Design the pinion that turns a welding robot's forearm about its roll axis. It sits on the output shaft of a bought gearbox.

- Shaft: 12 mm with a 4 mm key, from a shoulder at x 128 to a support bearing at x 154.
- Wheel: module 1, 120 teeth, 20°, axis 78 mm away. It is split into a sprung half from x 131 to 137 and a fixed half from 137 to 151.
- Springs twist the halves apart with 22 N m. Before the pinion is in, their teeth stand 0.22 mm out of line.
- Gearbox and pinion are pushed in together toward +x through a 40 mm bore, blind, and must find the mesh unaided.
- Peak torque at the wheel 80 N m, both ways.
- Runs in grease. The maker hobs teeth but cannot grind them.
- 400 a year.

The axis distance leaves a pitch radius of 78 − 60 = 18 mm, hence 36 teeth. The tips are then 38 mm across and pass the 40 mm bore. The teeth run from x 128 to 152 and so cover both halves of the wheel.

The fixed half carries the load. Peak torque and springs give (80 + 22) / 0.06 = 1700 N, which over 13 mm of full tooth is about 350 MPa at the root (form factor 0.377). That calls for 42CrMo4, quenched and tempered before hobbing and nitrided after it. Nitriding hardly distorts the teeth, which cannot be ground; induction would harden teeth this small right through and warp them. The bore is ground 0.015 mm under the shaft for a light press fit, so the pinion cannot rock on its key.

Square-ended teeth would strike the misaligned halves. A 60° vee, 2.8 mm deep, is therefore cut into each gap at the leading end. At the pitch line it brings every tooth to an edge, which enters the wheel's gap and cams the two halves into line as the drive slides home.

The wheel's teeth are still square-ended, and against them the pinion does not find the first half unaided. Its edges catch 0.4 mm either way, about a quarter of the 3.14 mm pitch; elsewhere they land on the square ends of the wheel's teeth. The wheel's designer is therefore asked to cut the same vee, 60° and 2.8 mm deep, into each gap of the sprung half at its x 131 end. Edge then meets edge and slides off it, turning the forearm, which must be free to swing, by up to half a wheel tooth, 1.5°. That half keeps 3.2 mm of full tooth, enough for the springs' 22 / 0.06 = 370 N. The fixed half can stay square, since its 0.22 mm is within the 0.4 mm that the edges catch. The pinion's own vee suits this and needs no change.

Until the wheel is so changed, the forearm must be rocked by hand through one wheel tooth, 3°, under a light push until the drive slips in. It must not be forced or drawn in by its screws before that.

The model, in FreeCAD:

```python
"""The pinion of the forearm's roll axis, drawn about z: z here is the brief's x, and the leading end is up."""

import math
import FreeCAD as App
import Part
from FreeCAD import Vector

LEAD_IN = 0.5
LIGHT_PRESS = 0.015
ORIGIN, Z = Vector(0, 0, 0), Vector(0, 0, 1)


def polar(r, angle, level):
    return Vector(r * math.cos(math.radians(angle)), r * math.sin(math.radians(angle)), level)


# Involute spur teeth of 20 degrees, between two levels
module, teeth, start, end = 1, 36, 128, 152
backlash = 0.04
r = module * teeth / 2
tip = r + module
root = tip - 2.25 * module
pressure = math.radians(20)
base = r * math.cos(pressure)
thickness = module * math.pi / 2 - backlash


def half_gap(radius):
    roll = math.acos(min(base / radius, 1))
    return 180 / teeth - math.degrees(thickness / (2 * r) + math.tan(pressure) - pressure - math.tan(roll) + roll)


def tooth_gap():
    """The gap beside the tooth that stands on +x."""
    middle = 180 / teeth
    radii = [root + (tip + 0.05 - root) * k / 5 for k in range(6)]
    left, right = ([polar(radius, middle + side * half_gap(radius), start) for radius in radii] for side in (1, -1))
    apex = polar(tip + module / 2, middle, start)
    flanks = []
    for points in (left, right):
        curve = Part.BSplineCurve()
        curve.interpolate(points)
        flanks.append(curve.toShape())
    edges = [
        flanks[0],
        Part.LineSegment(left[-1], apex).toShape(),
        Part.LineSegment(apex, right[-1]).toShape(),
        flanks[1],
        Part.LineSegment(right[0], left[0]).toShape(),
    ]
    return Part.Face(Part.Wire(edges)).extrude(Vector(0, 0, end - start))


shaft, key = 12, 4
J4_PINION_BORE = shaft - LIGHT_PRESS
keyway_top = J4_PINION_BORE / 2 + 0.4 * key + 0.3
POINT_ANGLE, POINT_DEPTH = 60, 2.8  # a vee in each gap points the leading ends of the pinion's teeth

half = POINT_DEPTH * math.tan(math.radians(POINT_ANGLE / 2))
vee_bottom = Vector(root, 0, end - POINT_DEPTH)
triangle = Part.makePolygon([vee_bottom, Vector(root, half, end), Vector(root, -half, end), vee_bottom])
vee = Part.Face(triangle).extrude(Vector(4, 0, 0))
vee_end = Part.makeCone(0, half, POINT_DEPTH, vee_bottom, Z, 180).rotated(vee_bottom, Z, 90)
vee = vee.fuse(vee_end).removeSplitter()

J4_PINION_BLANK = [
    Vector(J4_PINION_BORE / 2 + LEAD_IN, 0, start),
    Vector(J4_PINION_BORE / 2, 0, start + LEAD_IN),
    Vector(J4_PINION_BORE / 2, 0, end),
    Vector(tip, 0, end),
    Vector(tip, 0, start),
]
profile = Part.Face(Part.makePolygon(J4_PINION_BLANK + J4_PINION_BLANK[:1]))
# the seam lies in a tooth gap and in the keyway
pinion = profile.rotated(ORIGIN, Z, 180 / teeth).revolve(ORIGIN, Z, 360)
pinion = pinion.cut(Part.makeBox(keyway_top, key, end - start, Vector(0, -key / 2, start)))

slot = tooth_gap()
pinion = pinion.cut([slot.rotated(ORIGIN, Z, 360 * k / teeth) for k in range(teeth)])
pinion = pinion.cut([vee.rotated(ORIGIN, Z, (360 * k + 180) / teeth) for k in range(teeth)])

result = pinion.removeSplitter()
Part.show(result)
```
